Pulling a spray gun's trigger pushes this part back about 1.4 mm to let water through; letting go must shut it without help. All positions are from the seat's 4.5 mm edge, forward toward the trigger. Water at up to 255 bar stands behind the seat in a 9 mm chamber. There a spring, 4.9 mm inside and 6.5 mm outside, pushes forward from 11.5 mm behind the edge, with 8.5 mm of length when shut. Ahead, water leaves sideways through two 3.5 mm holes, between 5.5 and 9.1 mm. A 1.5 mm thick O-ring and its back-up ring, between 11 and 14.4 mm, seal a 3.5 mm reamed guide that ends at 24 mm. The trigger's hardened pin waits at 28 mm. Flow is 16 L/min; 4,000 are needed a year.

The head sits on the pressure side, so water and spring both close it. A 45 degree cone meets the 4.5 mm edge, and opening it takes 25.5 MPa x 15.9 mm² plus the spring, about 420 N.

That force passes through the neck. At 2.4 mm across it carries 93 MPa and leaves 11.4 mm² of the seat open, so 16 L/min passes at about 23 m/s. The neck ends at 9.5 mm, past the side outlets when shut. From there a 3.47 mm stem runs through the O-ring and guide to the trigger's pin. When open, the stem begins at 8.1 mm and covers the outlets' last 1 mm, but about 15 mm² of them stays clear, more than the seat leaves.

Behind the 6.5 mm head, a 4.4 mm tail keeps the spring centred. It ends 2 mm short of the spring's far support, more than the trigger's travel.

Fast water wears the cone, and the pin hammers the stem's end, so I use 420 stainless hardened to about 50 HRC. Cone and stem are ground afterwards, for a tight seat and a smooth run through the O-ring.

The model, in CadQuery:

```python
"""Gun poppet."""

import cadquery as cq

GUN_BORE = 4.5
GUN_STEM = 3.5
GUN_LIFT = 2
SPRINGS = {"Gun spring": (6.5, 0.8, 4, 8.5, 11.3)}

POPPET_TIP = 28
POPPET_STEM = 9.5
POPPET_HEAD = -3
POPPET_NECK = 2.4
POPPET_D = 6.5
stock = 0

d, tail = GUN_STEM - 0.03 + stock, POPPET_HEAD - SPRINGS["Gun spring"][3] + GUN_LIFT
cone = [(size, (GUN_BORE - size + stock) / 2) for size in (POPPET_D, POPPET_NECK)]

rows = [(0, tail), (4.4, tail), (4.4, POPPET_HEAD), (POPPET_D, POPPET_HEAD), *cone, (POPPET_NECK, POPPET_STEM), (d, POPPET_STEM), (d, POPPET_TIP - 0.8), (d - 0.8, POPPET_TIP), (0, POPPET_TIP)]

result = (
    cq.Workplane("XZ")
    .polyline([(size / 2, z) for size, z in rows])
    .close()
    .revolve(360, (0, 0, 0), (0, 1, 0))
)
```
